This part rides on the outer ring of a 12 x 21 x 5 mm ball bearing on a crank pin and carries a vortex mixer's rubber cup round a 4.5 mm circle at up to 2,800 rpm. Heights are from the bearing's lower face: the pin ends at 4.5, and a counterweight spins under the part with its top at -1.2. A rubber collar of 23 mm free bore and 2 mm height must sit at 5.3, stretched 8 to 10%, with the cup's 1 mm lip right above it; the cup's underside is a cone, 6.6 high at the centre and 10.1 at 8.4 mm radius, and both rubbers are pushed on from above. It takes 100 N down and 19 N sideways from the tube, meets wiping liquids when the cup is off, and 10,000 are used a year.

It must be light, because its mass orbits, yet keep a press fit, so I use PBT with 30% glass fibre. It is injection moulded with two slides for the groove.

The seat is bored to 20.9 mm for the 21 mm bearing, up to a shoulder 0.9 mm wide. Under 100 N the shoulder sees less than 3 MPa. Once the bearing is in, the lower rim is hot-swaged 0.7 mm inward, so pulling off the cup cannot draw the platform off its bearing. The rim ends 0.6 mm below the bearing and clears the counterweight by another 0.6 mm.

The neck is 25 mm across, which stretches the collar by 9%. The groove is 2.9 mm high for 3 mm of rubber, so collar and lip hold each other tight. The head above narrows from 27.6 to 24.6 mm and leads the cup on. The collar's free bore is 1.6 mm less than the narrow end, so a finger has to roll it over the edge first.

The top is hollow to match the cup. At the centre 1.6 mm of plastic remains, 0.5 mm above the pin; that spot needs a press test.

The part in CadQuery (millimetres):

```python
"""Platform. Collar and cup pass over its cone into the groove. The bearing's outer ring is pressed to a shoulder, and the rim is hot-swaged over it.
Heights here count from the bench the mixer stands on; the bearing's lower face, the brief's zero, is at BEARING_Z."""

import cadquery as cq

DIMPLE_Z = 37.6
NECK_R = 12.5
NECK_Z = 35
HEAD_R = 13.8
HEAD_Z = 37.9
HEAD_TOP = 40.4
SEAT = [(0, DIMPLE_Z - 1.3, 0), (1.8, DIMPLE_Z - 1.3, 2), (8.4, 39.8, 2)]  # where the cup lies on the platform
BEARING_OD = 21
BEARING_W = 5
BEARING_Z = 29.7
HOUSING_D = BEARING_OD - 0.1


def turned(rows):
    """A round body from rows of (r, z) or (r, z, corner radius)."""
    points = [row[:2] for row in rows]
    profile = cq.Sketch().polygon(points + points[:1])
    for row in rows:
        radius = (*row, 0)[2]
        if radius:
            corner = cq.selectors.NearestToPointSelector((row[0], row[1], 0))
            profile = profile.reset().vertices(corner).fillet(radius)
    return cq.Workplane("XZ").placeSketch(profile.reset()).revolve(360, (0, 0, 0), (0, 1, 0))


swaged = True
stock = 0

r, shoulder = HOUSING_D / 2, BEARING_Z + BEARING_W
reach, height = (0.7, 0.6) if swaged else (0, 1)
head = [(NECK_R - 0.2, HEAD_TOP, 0.5), (HEAD_R, HEAD_Z + 0.5), (HEAD_R, HEAD_Z), (NECK_R, HEAD_Z, 0.3), (NECK_R, NECK_Z, 0.3)]
barrel = [(HEAD_R, NECK_Z, 0.3), (HEAD_R, NECK_Z - 1.2, 0.3), (r + 2.1, NECK_Z - 1.2, 0.5), (r + 2, BEARING_Z), (r + 0.9, BEARING_Z)]
rim = [(r + 0.9, BEARING_Z - height), (r - reach - stock, BEARING_Z - height)]
lip = [(r - reach, BEARING_Z), (r, BEARING_Z)] if swaged else []
inside = [(r - 1.3 * stock, shoulder, 0.2), (r - 0.9, shoulder), (r - 1, HEAD_Z + 0.2, 0.6), (8.5, HEAD_Z + 0.2), (2.2, shoulder, 2), (0, shoulder)]

result = turned(SEAT + head + barrel + rim + lip + inside)
```
